- In a small gripper, each jaw hangs on a driven crank and on this part, which together keep it upright as it opens.
- Pivots: one on the gripper's frame, one on the jaw, 32 mm apart like the crank's. Both are shoulder screws with a shank 4 mm across and 4 mm long under the head.
- Motion: swings through 62 degrees, thousands of times, with no one to oil it.
- Neighbours in the same plane: the other jaw's frame pivot is 9.5 mm away and carries the same kind of part. The crank runs parallel, with its centre line 8.7 mm off when the jaws are shut, and it reaches 4 mm to each side at its end. The crank's frame pivot is 17.3 mm from this part's, and gear teeth on its boss sweep past there at a radius of 12.5 mm.
- Load: up to 20 N along its length, push or pull, when the servo stalls.
- Fine dry sand gets in.
- Six a year.

Twenty newtons is little, so wear and room decide this part. Acetal slides on a steel shank without oil, and six a year are quickly milled from sheet.

The holes are 4.05 mm, 32 mm apart. Play there shows up at the fingertips, so I allow no more. The thickness is 3.8 mm on a 4 mm shank: the screw can be tightened hard and the link still has 0.2 mm to move.

Each eye is 8 mm across. The neighbouring pivot is 9.5 mm away, so two such eyes pass with 1.5 mm between them. The teeth on the crank's boss come closest: 17.3 - 12.5 - 4 leaves 0.8 mm at the frame eye, so it can't grow much. The bar between the eyes is 6 mm wide, and keeps 1.7 mm from the crank's end when the jaws are shut.

At an eye, (8 - 4.05) x 3.8 = 15 mm² carry the 20 N, which is 1.3 MPa. Acetal bears many times that.

The part in build123d (millimetres):

```python
"""Jaw link."""

from build123d import *

UP = (0, 0, 1)
FRONT = (1, 0, 0)
LEFT = (0, 1, 0)
CRANK_L = 32
EYE_R = 4
PIVOT_D = 4
LINK_T = 3.8


def facing(point, normal=UP, along=None):
    """A place at the point whose z is the normal."""
    return Location(Plane(tuple(point), x_dir=along or (LEFT if abs(tuple(normal)[0]) > 0.99 else None if abs(tuple(normal)[0]) > 0.01 else FRONT), z_dir=normal))


def through(d, points, normal=UP):
    with Locations(*[facing(p, normal) for p in points]):
        Hole(d / 2)


def rectangle(x0, x1, y0, y1, radius=0, mode=Mode.ADD):
    with Locations(((x0 + x1) / 2, (y0 + y1) / 2)):
        if radius:
            RectangleRounded(x1 - x0, y1 - y0, radius, mode=mode)
        else:
            Rectangle(x1 - x0, y1 - y0, mode=mode)


def circles(d, points, mode=Mode.SUBTRACT):
    with Locations(*points):
        Circle(d / 2, mode=mode)


def link_outline():
    with BuildSketch() as outline:
        rectangle(0, CRANK_L, -3, 3)
        circles(2 * EYE_R, [(0, 0), (CRANK_L, 0)], Mode.ADD)
    return outline.sketch


with BuildPart() as link:
    extrude(link_outline(), LINK_T)
    through(PIVOT_D + 0.05, [(x, 0, LINK_T) for x in (0, CRANK_L)])

result = link.part
```
